This plate closes the front of an air slide's table and links it to two piston rods. Zero is the table's front face, the middle, and the base.

- Table: M6 threads at y ±21, z 53.5 and y ±39, z 43; 6 mm pins at y ±32, z 55, standing 5 mm out. It is 92 wide, its deck at z 61.5.
- Rods, 10.9 mm at this end and 12 mm farther back: y ±20, z 18. As the springs yield, they run up to 10 mm forward, and the 12 mm part enters the plate. Their 16.6 mm collars pull rearward at 3 mm ahead of zero, 265 N each.
- Spring caps, M20 × 1 and 10 mm long, seat 22 mm ahead and push forward with 344 N each.
- The fixed rail with its end closure, 30 wide, z 33.5 to 49, reaches up to 14.5 mm ahead.
- A bumper with a 6 mm neck, 3 mm long, at y 0, z 24.5.
- Tools: M8 at y ±35, z 31.
- A 4 mm switch must sense a rod magnet from either side.

Indoors, 1,500 a year.

Nearly every feature enters from the front or rear, so I mill the plate from 6061 flat bar and hard anodise it. It is 92 × 55 mm and 34 mm thick, which holds the caps 2 mm below the front face.

Each spring pocket is 17.5 mm wide, clear of the collars, with a 13 mm rod hole in a 3 mm floor. The pull shears that floor at 265 / (π × 17.5 × 3) = 1.6 MPa. At 12 mm depth the cap's hole ends in a shoulder that sets its position.

A 33 × 18.5 mm pocket, 15.5 mm deep, leaves 1 mm ahead of the rail's closure. One pin has a round seat and the other a slot, so their spacing cannot jam. The M6 heads sink 14 mm, leaving 20 mm under them.

The 4.3 mm switch grooves open through 3 mm mouths, which hold the round switch.

The part in build123d (millimetres):

```python
"""End plate."""

import math
from collections import namedtuple
from build123d import *

FRONT = (-1, 0, 0)
REAR = (1, 0, 0)
PORT_SIDE = (0, 1, 0)
SIDES = (1, -1)
Tap = namedtuple("Tap", "d pitch drill depth drilled")  # thread to the tap's tip, and tap drill, each with its depth
Sunk = namedtuple("Sunk", "d head sink depth")  # clearance hole and counterbore, each with its depth
MOUTH = 0.3  # chamfer at the mouth of a hole
BORE_Y = 20
BORE_Z = 18
BODY_H = 33.5
GROOVE_D, GROOVE_MOUTH, GROOVE_SINK = 4.3, 3, 2.7  # for 4 mm round-groove cylinder switches
PITCH = 35  # default spacing in dowel_seats; this plate's two seats stand 2 * PIN_Y apart instead
DOWEL_D = 6
DOWEL_SLOT = 7
DOWEL_DEPTH = 6
TABLE_W = 92
TABLE_TOP = 62
TABLE_CHAMFER = 3.5
DECK_Z = TABLE_TOP - 0.5
CEILING_Z = 49
PLATE_SCREWS = [(s * y, z) for y, z in ((21, 53.5), (39, 43)) for s in SIDES]
PIN_Y = 32
PIN_Z = 55
RAIL_H = CEILING_Z - BODY_H
PLATE_T, PLATE_BOTTOM, PLATE_BREAK = 34, DECK_Z - 55, 0.3
PLATE_HOLE = Sunk(6.6, 11, 14, PLATE_T)
TOOL_Y, TOOL_Z, TOOL_TAP = 35, 31, Tap(8, 1.25, 6.8, 17, 20)  # 15 of full thread
PLATE_BAY_Y, PLATE_BAY_Z, PLATE_BAY_H, PLATE_BAY_ANGLE = -41, BORE_Z, 7, 30  # and its mirror image on +y
RAIL_POCKET_W, RAIL_POCKET_H, RAIL_POCKET_DEPTH, RAIL_POCKET_R = 33, 18.5, 15.5, 3.5
RAIL_POCKET_Z = BODY_H + RAIL_H / 2
POCKET_FLOOR, POCKET_D, ROD_HOLE_D = 3, 17.5, 13
CAP_TAP, CAP_MOUTH = Tap(20, 1, 19, 10, 12), 0.6
BUMPER_Z, BUMPER_HOLE = 24.5, Sunk(6, 12, PLATE_T - POCKET_FLOOR, PLATE_T)


def facing(way, points):
    """A place at each point, with its z along way."""
    return [Plane(point, z_dir=way).location for point in points]


def in_bores(x, way, sides=SIDES):
    return facing(way, [(x, s * BORE_Y, BORE_Z) for s in sides])


def tapped_holes(tap, way, points, mouth=MOUTH):
    with Locations(*facing(way, points)):
        CounterSinkHole(tap.d / 2, tap.d / 2 + mouth, tap.depth, 90)
        Hole(tap.drill / 2, tap.drilled)


def sunk_holes(hole, way, points):
    with Locations(*facing(way, points)):
        CounterSinkHole(hole.head / 2, hole.head / 2 + MOUTH, hole.sink, 90)
        Hole(hole.d / 2, hole.depth)


def dowel_seats(plane, pitch=PITCH):
    """A round seat at the plane's origin, and a slot one pitch along."""
    with BuildSketch(plane) as seats:
        Circle(DOWEL_D / 2)
        with Locations((pitch, 0)):
            SlotOverall(DOWEL_SLOT, DOWEL_D)
    return seats.sketch


def switch_groove(y, z):
    with BuildSketch() as groove:
        with Locations((y, z)):
            Circle(GROOVE_D / 2)
            Rectangle(GROOVE_SINK + 1, GROOVE_MOUTH, align=(Align.MAX, Align.CENTER))
    return groove.sketch


def plate_outline():
    with BuildSketch() as outline:
        with Locations((0, PLATE_BOTTOM)):
            Rectangle(TABLE_W, DECK_Z - PLATE_BOTTOM, align=(Align.CENTER, Align.MIN))
        chamfer(outline.vertices().group_by(Axis.Y)[-1], TABLE_CHAMFER)
    return outline.sketch


def rail_pocket():
    with BuildSketch() as pocket:
        with Locations((0, RAIL_POCKET_Z)):
            RectangleRounded(RAIL_POCKET_W, RAIL_POCKET_H, RAIL_POCKET_R)
    return pocket.sketch


bay = TABLE_W / 2 + PLATE_BAY_Y
lip = PLATE_BAY_H / 2 + bay * math.tan(math.radians(PLATE_BAY_ANGLE))
with BuildPart() as plate:
    extrude(Plane.YZ * plate_outline(), PLATE_T, dir=FRONT)
    chamfer(plate.edges().filter_by(Axis.X, reverse=True), PLATE_BREAK)
    # on each side, the bay and groove for a switch that senses a rod magnet
    with BuildSketch(Plane.YZ):
        with Locations((-TABLE_W / 2, PLATE_BAY_Z)):
            Polygon((0, -lip), (bay, -PLATE_BAY_H / 2), (bay, PLATE_BAY_H / 2), (0, lip), align=None)
        add(switch_groove(PLATE_BAY_Y + GROOVE_SINK, PLATE_BAY_Z))
        mirror(about=Plane.YZ)
    extrude(amount=-PLATE_T, mode=Mode.SUBTRACT)
    # spring pockets
    tapped_holes(CAP_TAP, FRONT, [(-PLATE_T, s * BORE_Y, BORE_Z) for s in SIDES], mouth=CAP_MOUTH)
    with Locations(*in_bores(-PLATE_T, FRONT)):
        CounterBoreHole(ROD_HOLE_D / 2, POCKET_D / 2, PLATE_T - POCKET_FLOOR, PLATE_T)
    sunk_holes(PLATE_HOLE, FRONT, [(-PLATE_T, y, z) for y, z in PLATE_SCREWS])
    sunk_holes(BUMPER_HOLE, FRONT, [(-PLATE_T, 0, BUMPER_Z)])
    tapped_holes(TOOL_TAP, FRONT, [(-PLATE_T, s * TOOL_Y, TOOL_Z) for s in SIDES])
    # rear face: room for the rail's front end, and the seats of the pins
    extrude(Plane.YZ * rail_pocket(), RAIL_POCKET_DEPTH, dir=FRONT, mode=Mode.SUBTRACT)
    extrude(dowel_seats(Plane((0, -PIN_Y, PIN_Z), x_dir=PORT_SIDE, z_dir=REAR), 2 * PIN_Y), DOWEL_DEPTH, dir=FRONT, mode=Mode.SUBTRACT)

result = plate.part
```
